Design a mains transformer's coil former. Sizes are in mm from its centre; those across a face are read with that face up and the 24 V end nearest, plus to the right.

Core: tongue 22.23 x 22.2; windows 33.34 long, outer walls at 22.23.

Windings, side by side: mains, 47 turns a layer of 0.324 wire; 24 V, 16 a layer of 0.762. Copper builds 8.7 deep, tape 0.4. Wires rise at the outer ends, mains on one face (-8.5, 0, 4.4, 8.8), 24 V on the other (-15.1, 13). Creepage from mains: 5 to 24 V, 3 to the core. In each window a 0.1 film channel, 2.5 deep, shrouds the 17.5 at the mains end.

Leads, 2.8 thick, leave both faces at the 24 V end, 24.1 up, from -0.8 to 9.5. Saddles taped on the windings grip them, each bearing on the former's wall in front of it; one lead may pull 44 N.

Push-on covers, inside 33.6 long, 44 wide and 17 high from the core, have openings 2.8 x 3.7 at ±18.5, from 5.0 above the core; end walls stop 1.4 above it.

Coil: about 105 °C. Yearly: 200,000.

The former insulates mains and carries lead pull while hot, so it is injection moulded in flame-retardant PA6-GF30. The bore is 22.6 mm at its middle and drafts open to both ends.

Flanges of 1.1 mm and a 2.8 mm divider leave 15.3 mm for mains and 12.7 mm for 24 V. The divider is 48 mm high, 3 mm above the copper, which gives 8.4 mm of creepage. In the windows it has no such height, so a 0.6 mm groove on each side takes the film's inner flap.

Open slots let the leads drop in. The wire ends rise in slots of their own, clear of later turns. At the mains end a ledge 2.8 mm long and 1.2 mm thick keeps those slots 4 mm from the core.

Ramped lugs, 0.7 mm proud with square undersides, catch the covers. Tabs and ledge support their end walls. Two slides form the bore, lugs and tabs.

The part in CadQuery (millimetres):

```python
"""Bobbin. y is the coil's axis, with the mains end at plus. The 24 V wires' face is up; the mains wires' face is down, so their x changes sign."""

from math import radians, tan
import cadquery as cq

DRAFT = 0.5
SLOPE = tan(radians(DRAFT))
STACK = 22.2
BORE, TUBE_WALL, TUBE_R, LEAD_IN = 22.6, 1, 1, 0.4
TUBE = BORE / 2 + TUBE_WALL
BOBBIN_L, FLANGE_W, FLANGE_H, FLANGE_T, FLANGE_R = 33, 43.6, 52, 1.1, 1.5
DIVIDER_T, DIVIDER_H, DIVIDER_R = 2.8, 48, 8  # 8 of creepage over its top
GROOVE_W, GROOVE_DEPTH = 0.6, 2.7  # in the divider's sides, where the windows keep it low
LUG_PITCH, LUG_W, LUG_H, LUG_OUT, LUG_LAND = 37, 2.4, 3.3, 0.7, 0.6
CATCH_H = 5.2  # from the core's face to the lugs
TAB_PITCH, TAB_W, TAB_T, TAB_OUT = 29.5, 6.5, 1.2, 2.8
TAB_END, TAB_Z = BOBBIN_L / 2 + TAB_OUT, BORE / 2 + TAB_T
NARROW_X, WIDE_X, SLOT_Z = -0.8, 6.5, 21.5
SLOTS = [(NARROW_X, 3.2), (WIDE_X, 9.2)]  # lead slots: middle, width
WIRE_SLOT_W = 1.2
BUILD, WHITE_TAP, RED_TAP = 8.7, 5.6, 7.8
COILS = {
    120: (752, 0.29, 0, WHITE_TAP),  # black to white; 16 layers of 47; 1.25 T at 60 Hz, 1.5 T at 50 Hz
    208: (551, 0.212, WHITE_TAP, RED_TAP),  # white to red; 8.7 layers of 63
    240: (201, 0.212, RED_TAP, BUILD),  # red to orange; the rest of that layer and 3 more
    24: (176, 0.71, 0, BUILD),
}
SEC_W = 12.7
SEC_Y = -BOBBIN_L / 2 + FLANGE_T + SEC_W / 2
DIVIDER_Y = SEC_Y + (SEC_W + DIVIDER_T) / 2
FUSE_PITCH = 3.7
FUSE_WIRE = 0.55
LINK_WIRE = 0.64
LINK_PITCH = 15
CELL = 4.4
CELL_X = {name: (i - 2) * CELL for i, name in enumerate(["start", "black", "white", "red", "orange"])}
FUSE_X = CELL_X["black"] - FUSE_PITCH / 2
LINK_X = NARROW_X - LINK_PITCH / 2
WIRE = {coil: sizes[1] for coil, sizes in COILS.items()}
BLUE_X, FINISH_Z = 13, 19
ENDS = {
    120: [(FUSE_X - (FUSE_PITCH + FUSE_WIRE + WIRE[120]) / 2, TAB_Z), (CELL_X["white"], TUBE + WHITE_TAP - 2 * WIRE[120])],
    208: [(CELL_X["white"] + (WIRE[120] + WIRE[208]) / 2, TUBE + WHITE_TAP), (CELL_X["red"], TUBE + RED_TAP - 2 * WIRE[208])],
    240: [(CELL_X["red"] + WIRE[240], TUBE + RED_TAP), (CELL_X["orange"], TUBE + BUILD - 2 * WIRE[240])],
    24: [(BLUE_X, TAB_Z), (LINK_X - (LINK_PITCH - LINK_WIRE - WIRE[24]) / 2, FINISH_Z)],
}


def bobbin_bore():
    """The room for the centre leg, drafted from both ends to its middle."""
    mouth = BORE + 2 * SLOPE * TAB_END
    waisted = (
        cq.Workplane("XY", origin=(0, 0, -mouth))
        .polyline([
            (mouth / 2, -TAB_END), (BORE / 2, 0), (mouth / 2, TAB_END),
            (-mouth / 2, TAB_END), (-BORE / 2, 0), (-mouth / 2, -TAB_END),
        ])
        .close()
        .extrude(2 * mouth)
    )
    return waisted.intersect(waisted.rotate((0, 0, 0), (0, 1, 0), 90))


flange_y = (BOBBIN_L - FLANGE_T) / 2

# Upper half of the tube
tube = (
    cq.Workplane("XY")
    .rect(2 * TUBE, 2 * flange_y)
    .extrude(TUBE, taper=DRAFT)
    .edges("|Y and >Z")
    .fillet(TUBE_R)
)

# Divider between the windings, grooved for the liners
groove_spread = SLOPE * DIVIDER_H / 2
grooves = (
    cq.Workplane("XY", origin=(FLANGE_W / 2, DIVIDER_Y, 0))
    .rect(2 * GROOVE_DEPTH, GROOVE_W)
    .workplane(offset=DIVIDER_H / 2)
    .rect(2 * (GROOVE_DEPTH + groove_spread), GROOVE_W + 2 * groove_spread)
    .loft()
    .mirror("YZ", union=True)
)
divider = (
    cq.Workplane("XY", origin=(0, DIVIDER_Y, 0))
    .rect(FLANGE_W, DIVIDER_T)
    .extrude(DIVIDER_H / 2, taper=DRAFT)
    .edges("|Y and >Z")
    .fillet(DIVIDER_R)
    .cut(grooves)
)

# Flanges, drafted inside and flat outside
flanges = (
    cq.Workplane("XY")
    .pushPoints([(0, -BOBBIN_L / 2), (0, BOBBIN_L / 2)])
    .rect(FLANGE_W, 2 * FLANGE_T)
    .extrude(FLANGE_H / 2, taper=DRAFT)
)
bobbin = (
    tube.union(divider)
    .union(flanges)
    .intersect(cq.Workplane("XY").box(2 * FLANGE_W, BOBBIN_L, 2 * FLANGE_H))
    .edges("|Y and >Z")
    .fillet(FLANGE_R)
)

# Lead slots in the flange at the 24 V end
for x, width in SLOTS:
    bobbin = bobbin.cut(
        cq.Workplane("XY", origin=(x, -flange_y, FLANGE_H / 2))
        .box(width, 2 * FLANGE_T, FLANGE_H - 2 * SLOT_Z)
        .edges("|Y")
        .fillet(0.8)
    )

# Ramped lugs for the covers
root, tip, z = BOBBIN_L / 2, BOBBIN_L / 2 + LUG_OUT, STACK / 2 + CATCH_H
lugs = (
    cq.Workplane("YZ", origin=((LUG_PITCH - LUG_W) / 2, 0, 0))
    .polyline([(root, z), (tip, z), (tip, z + LUG_LAND), (root, z + LUG_H)])
    .close()
    .extrude(LUG_W)
    .mirror("XZ", union=True)
    .mirror("YZ", union=True)
)
bobbin = bobbin.union(lugs)

# Tabs that reach over the core's face, bevelled to lead the stack in
tabs = (
    cq.Workplane("XY", origin=(0, -(TAB_END + flange_y) / 2, BORE / 2))
    .rarray(TAB_PITCH, 1, 2, 1)
    .box(TAB_W, TAB_END - flange_y, TAB_T, centered=(True, True, False))
    .edges("|Z and <Y")
    .fillet(0.6)
)
# At the far end they are one ledge, which keeps the mains wires' slots 4 from the core
ledge = (
    cq.Workplane("XY", origin=(0, (TAB_END + flange_y) / 2, BORE / 2))
    .box(TAB_PITCH + TAB_W, TAB_END - flange_y, TAB_T, centered=(True, True, False))
    .edges("|Z and >Y")
    .fillet(0.6)
)
bevels = (
    cq.Workplane("YZ", origin=(-FLANGE_W / 2, 0, 0))
    .pushPoints([(-TAB_END, BORE / 2), (TAB_END, BORE / 2)])
    .polygon(4, 2 * LEAD_IN)
    .extrude(FLANGE_W)
)
bobbin = bobbin.union(tabs).union(ledge).cut(bevels)

# Lead-in at the sides of the bore
bobbin = bobbin.cut(
    cq.Workplane("XY")
    .rarray(BORE + SLOPE * BOBBIN_L, BOBBIN_L, 2, 2)
    .polygon(4, 2 * LEAD_IN)
    .extrude(BORE / 2)
)

# The lower half is the same, turned about the coil's axis
bobbin = bobbin.union(bobbin.rotate((0, 0, 0), (0, 1, 0), 180)).cut(bobbin_bore())

# Slots in which the wire ends rise, clear of the later turns
for coil, ends in ENDS.items():
    side = 1 if coil == 24 else -1
    for x, floor in ends:
        bobbin = bobbin.cut(
            cq.Workplane("XY", origin=(side * x, -side * flange_y, side * FLANGE_H / 2))
            .box(WIRE_SLOT_W, 2 * FLANGE_T, FLANGE_H - 2 * floor)
        )

result = bobbin
```
